A small combat robot's tyre is filled with solid foam, so it can't be squeezed over a fixed flange. The rim is therefore split at the wheel's middle plane into two equal pieces. This is one of them; four are needed a year.

Distances are from the middle plane.

- The tyre has a 4 inch (101.6 mm) bead seat and needs 70 mm between the rim's flanges.
- A hub, 43.95 mm across, passes through both pieces and centres them. Its flange, 82 mm across, has four M6 threads on a 66 mm circle and bears on one piece from 5 mm out. The screws are M6 × 20, and clamp both pieces to it.
- Fixed parts of the robot begin 49 mm from the middle plane.
- Loads on the whole wheel: 41 N m of drive torque, and a blow of 9.2 kN across the axle.

Since the tyre is trapped between two pieces, each can be a plain turned cup. I make it from 6061-T6.

- The bead seat is 101.6 mm across and 35 mm long, half of the tyre's 70 mm. A 4 mm flange, 128 mm across, holds the bead. The piece ends at 39 mm, 10 mm clear of the fixed parts.
- The inside is dished to 93.6 mm, which leaves a 4 mm wall and room for a tool on the screws. The dish's mouth is rounded by 5 mm.
- The web is 5 mm thick. Two webs take 10 mm of a 20 mm screw and leave 10 mm for the hub's thread.

Bead seat and 44 mm centre bore are cut in one chucking, so the tyre runs true. Half of the blow, 4.6 kN, on about 44 × 4 mm of bore is 26 MPa. The torque puts 41 / 0.033 / 4 = 310 N on each screw.

The model, in FreeCAD:

```python
"""Rim half."""

import math
import FreeCAD as App
import Part
from FreeCAD import Vector

LEAD_IN = 0.5  # all other cut edges are deburred by hand
CLEAR = {3: 3.4, 4: 4.5, 6: 6.6, 8: 9.0}
BEAD_D, BEAD_HALF = 101.6, 35  # 4 inch bead seat
RIM_D, RIM_WALL, RIM_WEB, RIM_MOUTH = 128, 4, 5, 5
HUB_D = 44
HUB_PCD = 66


def polar(r, angle):
    return r * math.cos(math.radians(angle)), r * math.sin(math.radians(angle))


def bolt_circle(pcd, count, start=0):
    return [polar(pcd / 2, start + 360 * k / count) for k in range(count)]


def rod(d, z0, z1, x=0, y=0):
    return Part.makeCylinder(d / 2, z1 - z0, Vector(x, y, z0))


def rims(part, d, *zs):
    """The circular edges of one diameter at these heights."""
    circles = [e for e in part.Edges if isinstance(e.Curve, Part.Circle)]
    return [e for e in circles if abs(2 * e.Curve.Radius - d) < 0.002 and any(abs(e.Curve.Center.z - z) < 0.002 for z in zs)]


DISH_D, RIM_HALF = BEAD_D - 2 * RIM_WALL, BEAD_HALF + RIM_WALL

rim = rod(BEAD_D, 0, BEAD_HALF).fuse(rod(RIM_D, BEAD_HALF, RIM_HALF)).removeSplitter()
rim = rim.cut(rod(DISH_D, RIM_WEB, RIM_HALF))
rim = rim.cut(rod(HUB_D, 0, RIM_HALF))
rim = rim.makeFillet(RIM_MOUTH, rims(rim, DISH_D, RIM_HALF))
rim = rim.makeChamfer(LEAD_IN, rims(rim, BEAD_D, 0) + rims(rim, RIM_D, BEAD_HALF, RIM_HALF) + rims(rim, HUB_D, 0, RIM_WEB))
for x, y in bolt_circle(HUB_PCD, 4, 45):
    rim = rim.cut(rod(CLEAR[6], 0, RIM_HALF, x, y))

result = rim
Part.show(result)
```
